A survey drone's body has two level plates, each 1.5 mm thick. Batteries and payload hang from brackets under the lower plate, and this part passes their pull on to the upper plate as well.

- It stands between the plates, whose inner faces are 60 mm apart.
- Each plate has a 4.5 mm hole on the part's axis. An M4 screw comes through each hole and reaches 6.5 mm past the inner face.
- The lower screw also holds the bracket.
- Pull along the axis: 460 N in a hard landing, a quarter of 15 kg at 12.5 g.
- Light and corrosion-proof; outdoor use.
- 480 a year.

The part must set a 60 mm gap and carry 460 N between two M4 screws. A plain round pillar does both, so it is cut from 7 mm bright 6061 bar, faced to length and tapped at each end. The bar's own surface stays as the outside.

The weakest section is the ring round the thread: π/4 x (7² - 4²) = 26 mm², which gives 18 MPa. Strength would allow a thinner bar, but 7 mm leaves 1.5 mm of wall round the M4 thread and a seat for the plate.

The threads are 12 mm deep, so a screw that reaches 6.5 mm never bottoms before it clamps. The drill goes 2.1 mm deeper for the tap's lead, and the middle stays solid. A 0.3 mm chamfer at each end keeps burrs off the faces that set the gap.

The part in CadQuery (millimetres):

```python
"""Standoff."""

import cadquery as cq

PITCH = {2.5: 0.45, 3: 0.5, 4: 0.7, 5: 0.8, 6: 1.0, 8: 1.25}
FRAME_H = 60
STANDOFF_D, STANDOFF_TAP = 7, 12


def tapped(body, face, d, depth):
    """Blind tapped hole in the middle of the face, drilled three pitches deeper."""
    body = body.faces(face).workplane(origin=(0, 0, 0)).hole(d, depth)
    return (
        body.faces(face)
        .workplane(origin=(0, 0, 0))
        .hole(d - PITCH[d], depth + 3 * PITCH[d])
    )


d = STANDOFF_D
length = FRAME_H
thread = 4
depth = STANDOFF_TAP

pillar = cq.Workplane("XY").circle(d / 2).extrude(length).edges("%CIRCLE").chamfer(0.3)
for end in ("<Z", ">Z"):
    pillar = tapped(pillar, end, thread, depth)

result = pillar
```
